- Anchors the tuning rods of both heads on a marching drum: one rod from above, one from below, in line. Datum: the lug's centre on the drum's skin, a cylinder of 125.5 mm radius.
- Rod axis: 13 mm off the skin. Rod tips come within 17.3 mm of the centre.
- Each rod screws into a loose steel nut with a barrel 7 mm across and 10 mm long, and a foot 7.8 mm wide, 7.4 mm deep and 2 mm thick. The nut must not spin, and its foot's outer face sits 24 mm from the centre.
- A soft block about 11 mm long goes in behind each nut.
- Pull: up to 450 N on either nut, sometimes on one alone.
- Wall: 6.5 mm thick, with two 7.5 mm holes 8 mm above and below the centre. M4 x 14 screws come from inside through 2.1 mm of washers.
- On show, outdoors; 36,000 a year.

At 36,000 a year, a shape with closed show faces and inside seats suits zinc die casting, polished and chromed. The lug is a shell about 62 x 19 x 20 mm, open towards the drum so that nuts and blocks load from behind. Slides form the two 7.3 mm nut holes.

Each nut pulls on an end wall about 4.4 mm thick. Its foot bears on 15.6 mm² around the hole: 450 / 15.6 = 29 MPa. The side walls stand close to the foot's flats and stop it spinning.

Two 7 mm bosses enter the wall by 4 mm. They end 2.5 mm short of its inner face, so the screws clamp the wall. The M4 thread is 10.5 mm deep.

The front wall is only 1.5 mm thick, and a boss standing on it alone would bend it. A rib, 0.8 mm at its free edge and thicker towards the front for draft, therefore ties each boss to both side walls.

The model, in FreeCAD:

```python
"""Lug."""

import math

import FreeCAD as App
import Part
from FreeCAD import Vector

SHELL_R, SHELL_H = 125, 178
WRAP_T = 0.5
WRAP_R = SHELL_R + WRAP_T
ROD_CIRCLE_R = 138.5
ROD_OUT = ROD_CIRCLE_R - WRAP_R
LUG_H = 20
LUG_BACK, LUG_FRONT = (9.5, (8.4, 23), (6.1, 31)), (6.9, (5.7, 19), (4.4, 27))
LUG_CROWN = (19.7, 19, 17.7)  # height at the middle, the crease and the end
POCKET_BACK, POCKET_FRONT = (7.9, (6.8, 23), (4.7, 30.5)), (5.45, (4.4, 19), (3.4, 27))
LUG_WALL, SEAT_Y = 1.5, 24
BOSS_Y = 8
BOSS_D = 7
BOSS_L = 4
BOSS_THREAD, BOSS_DRILLED = 10.5, 19
RIB_T = 0.8  # at its free edge; a rib ties each boss to both side walls
NUT_L = 10
NUT_HOLE = 7.3
FOOT_H = 7.4
DRAFT = math.tan(math.radians(1))


def lug_loft(back, front):
    sections = []
    for z, (middle, (crease, crease_y), (end, end_y)) in ((-0.5, back), (LUG_H, front)):
        a, b = Vector(crease, -crease_y, z), Vector(crease, crease_y, z)
        c, d = Vector(end, end_y, z), Vector(-end, end_y, z)
        e, f = Vector(-crease, crease_y, z), Vector(-crease, -crease_y, z)
        g, h = Vector(-end, -end_y, z), Vector(end, -end_y, z)
        section = Part.Wire([
            Part.Arc(a, Vector(middle, 0, z), b).toShape(),
            Part.LineSegment(b, c).toShape(),
            Part.LineSegment(c, d).toShape(),
            Part.LineSegment(d, e).toShape(),
            Part.Arc(e, Vector(-middle, 0, z), f).toShape(),
            Part.LineSegment(f, g).toShape(),
            Part.LineSegment(g, h).toShape(),
            Part.LineSegment(h, a).toShape(),
        ])
        sections.append(section)
    return Part.makeLoft(sections, True, True)


def lug_side(middle, points):
    """A side view, crowned in the middle; points (y, z) run from the crease to the back."""
    other = [(-y, z) for y, z in points]
    outline = [Vector(-LUG_H, y, z) for y, z in points + other[::-1]]
    edges = [Part.Arc(outline[-1], Vector(-LUG_H, 0, middle), outline[0]).toShape()]
    edges += [Part.LineSegment(p, q).toShape() for p, q in zip(outline, outline[1:])]
    return Part.Face(Part.Wire(edges)).extrude(Vector(2 * LUG_H, 0, 0))


middle, crease_z, end_z = LUG_CROWN
(_, back_y), (_, front_y), end_y = LUG_BACK[1], LUG_FRONT[1], LUG_FRONT[2][1] + 1
crease_y = front_y + (back_y - front_y) * (LUG_H - crease_z) / (LUG_H + 0.5)
seat = (ROD_OUT + FOOT_H / 2 + 0.2, ROD_OUT - FOOT_H / 2 - 0.3)

ribs = []
for y in (-BOSS_Y, BOSS_Y):
    x, root = -LUG_BACK[0], RIB_T / 2 + LUG_H * DRAFT
    profile = Part.makePolygon([
        Vector(x, y - RIB_T / 2, -1),
        Vector(x, y + RIB_T / 2, -1),
        Vector(x, y + root, LUG_H - 1),
        Vector(x, y - root, LUG_H - 1),
        Vector(x, y - RIB_T / 2, -1),
    ])
    ribs.append(Part.Face(profile).extrude(Vector(2 * LUG_BACK[0], 0, 0)))

pocket = lug_loft(POCKET_BACK, POCKET_FRONT).common(
    lug_side(
        middle - LUG_WALL,
        [(crease_y, crease_z - LUG_WALL), (SEAT_Y, seat[0]), (SEAT_Y, seat[1]), (27.5, 7), (29.5, -1)],
    )
)
pocket = pocket.cut(ribs)
pocket_edges = []
for edge in pocket.Edges:
    center = edge.CenterOfMass
    if center.z > 0 and (abs(center.x) > 1 or abs(center.y) < BOSS_Y + RIB_T):
        pocket_edges.append(edge)
pocket = pocket.makeFillet(0.4, pocket_edges)

shell = Part.makeCylinder(WRAP_R, SHELL_H, Vector(0, 0, -SHELL_H / 2))
shell.Placement = App.Placement(Vector(0, 0, -WRAP_R), App.Rotation(Vector(1, 0, 0), 90))

boss_h = BOSS_L + middle - LUG_WALL + 0.2
bosses, holes = [], []
for y in (-BOSS_Y, BOSS_Y):
    base = Vector(0, y, -BOSS_L)
    bosses.append(Part.makeCone(BOSS_D / 2, BOSS_D / 2 + boss_h * DRAFT, boss_h, base))
    drilled = Part.makeCylinder(3.3 / 2, BOSS_DRILLED, base)
    holes.append(drilled.fuse(Part.makeCylinder(4 / 2, BOSS_THREAD, base)))

lug = lug_loft(LUG_BACK, LUG_FRONT).common(
    lug_side(middle, [(crease_y, crease_z), (end_y, end_z), (end_y + LUG_H, -1)])
)
lug = lug.makeFillet(0.8, [edge for edge in lug.Edges if edge.CenterOfMass.z > 0])
lug = lug.cut(pocket).cut(shell).fuse(bosses).cut(holes)
for y in (SEAT_Y, -SEAT_Y - NUT_L):
    lug = lug.cut(Part.makeCylinder(NUT_HOLE / 2, NUT_L, Vector(0, y, ROD_OUT), Vector(0, 1, 0)))
lug.fix(1e-5, 1e-7, 1e-2)

result = lug
Part.show(result)
```
